- Joins the side cheek of a sheet-metal front cover to the front wall of a robot's cast base. One is needed at each side: 600 a year.
- Datum: the corner where the cheek's inner face meets the wall, at the height of the fixings' middle. It leans back 1 degree with the wall's draft, and the fixings' heights are measured along it. Wall and cheek stand at 90 degrees.
- Wall: two M4 threads, 13 mm from the cheek, 24 above and below the datum.
- Cheek: two M4 clearance holes, 19 mm ahead of the wall, 24 above and below.
- The cover goes on after the base is closed, from the front, and its screws come in from outside. Nobody can reach behind it then.
- Load: half of a 1 kg cover, plus hands tugging at the plugs in it.
- Room: 45 mm below the datum, 40 above, 40 ahead of the wall.
- Indoors, near flux fumes.

With no access behind the cheek, the threads have to be captive in the bracket. Two 5.4 mm holes in the cheek's leg take self-clinching M4 nuts; the wall's leg has plain 4.5 mm holes.

It is an angle of 2 mm DC01, lasered, bent once and zinc plated. The legs are 28 and 22 mm long, which leaves 9 mm from each hole's centre to the free edge. At 64 mm high it reaches 8 mm past the holes. The wall's screw heads start 9 mm from the corner, well clear of the bend.

The holes lie evenly above and below the middle, so the same piece turned upside down fits the other side. That gives one part number instead of a left and a right.

CAD program (build123d, mm):

```python
"""Cover bracket. Angle between the base's front wall and a cheek of the front cover, from its outer corner."""

import math
from build123d import *

CLEAR = {2.5: 2.9, 3: 3.4, 4: 4.5, 5: 5.5, 6: 6.6, 8: 9}
CLINCH_HOLE = 5.4
SHEET = 1.2
COVER_BRACKET_T = 2
COVER_WALL_HOLES = [(-13, z) for z in (-24, 24)]
COVER_CHEEK_HOLES = [(-19, z) for z in (-24, 24)]
CUT = Mode.SUBTRACT


def sin(degrees):
    return math.sin(math.radians(degrees))


def tan(degrees):
    return math.tan(math.radians(degrees))


def outline(corners):
    """A face through corners (x, y) or (x, y, radius)."""
    points, runs = [Vector(c[0], c[1]) for c in corners], []
    for k, p in enumerate(points):
        a, b = (points[k - 1] - p).normalized(), (points[(k + 1) % len(points)] - p).normalized()
        r, half = (*corners[k], 0)[2], a.get_angle(b) / 2
        runs.append((p + a * r / tan(half), p + (a + b).normalized() * (r / sin(half) - r), p + b * r / tan(half)) if r else (p,))
    edges = []
    for run, following in zip(runs, runs[1:] + runs[:1]):
        if len(run) > 1:
            edges.append(Edge.make_three_point_arc(*run))
        if (following[0] - run[-1]).length > 1e-6:
            edges.append(Edge.make_line(run[-1], following[0]))
    return Face(Wire(edges))


def folded(line, t=SHEET):
    """Section of bent sheet: t thick to the left of a line of corners (x, y) or (x, y, inner radius)."""
    points, near, far = [Vector(c[0], c[1]) for c in line], [], []
    ways = [(q - p).normalized() for p, q in zip(points, points[1:])]
    for k, p in enumerate(points):
        a, b = ways[max(k - 1, 0)], ways[min(k, len(ways) - 1)]
        q, turn, r = p + Vector(-a.Y - b.Y, a.X + b.X) * t / (1 + a.dot(b)), a.cross(b).Z, (*line[k], t)[2]
        radii = (0, 0) if abs(turn) < 1e-9 else (r + t, r) if turn > 0 else (r, r + t)
        near.append((p.X, p.Y, radii[0]))
        far.append((q.X, q.Y, radii[1]))
    return near + far[::-1]


def prism(axis, corners, start, end, mode=Mode.ADD, taper=0):
    """Extrudes an outline along x (corners in y, z), y (x, z), z (x, y) or the normal of a plane."""
    plane, way = {"x": (Plane.YZ, 1), "y": (Plane.XZ, -1), "z": (Plane.XY, 1)}[axis] if isinstance(axis, str) else (axis, 1)
    face = corners if isinstance(corners, Face) else outline(corners)
    face = face if face.normal_at().Z * way * (end - start) > 0 else -face
    extrude(plane.offset(way * start) * face, abs(end - start), taper=taper, mode=mode)


def disc(x, y, d):
    return Face(Wire.make_circle(d / 2, Plane((x, y, 0))))


def pierced(axis, points, d, start, end):
    """Laser-cut holes."""
    for x, y in points:
        prism(axis, disc(x, y, d), start, end, CUT)


with BuildPart() as bracket:
    prism("z", folded([(0, -28), (0, 0), (-22, 0)], COVER_BRACKET_T), -32, 32)
    pierced("y", COVER_WALL_HOLES, CLEAR[4], -COVER_BRACKET_T, 0)
    pierced("x", COVER_CHEEK_HOLES, CLINCH_HOLE, -COVER_BRACKET_T, 0)

result = bracket.part
```
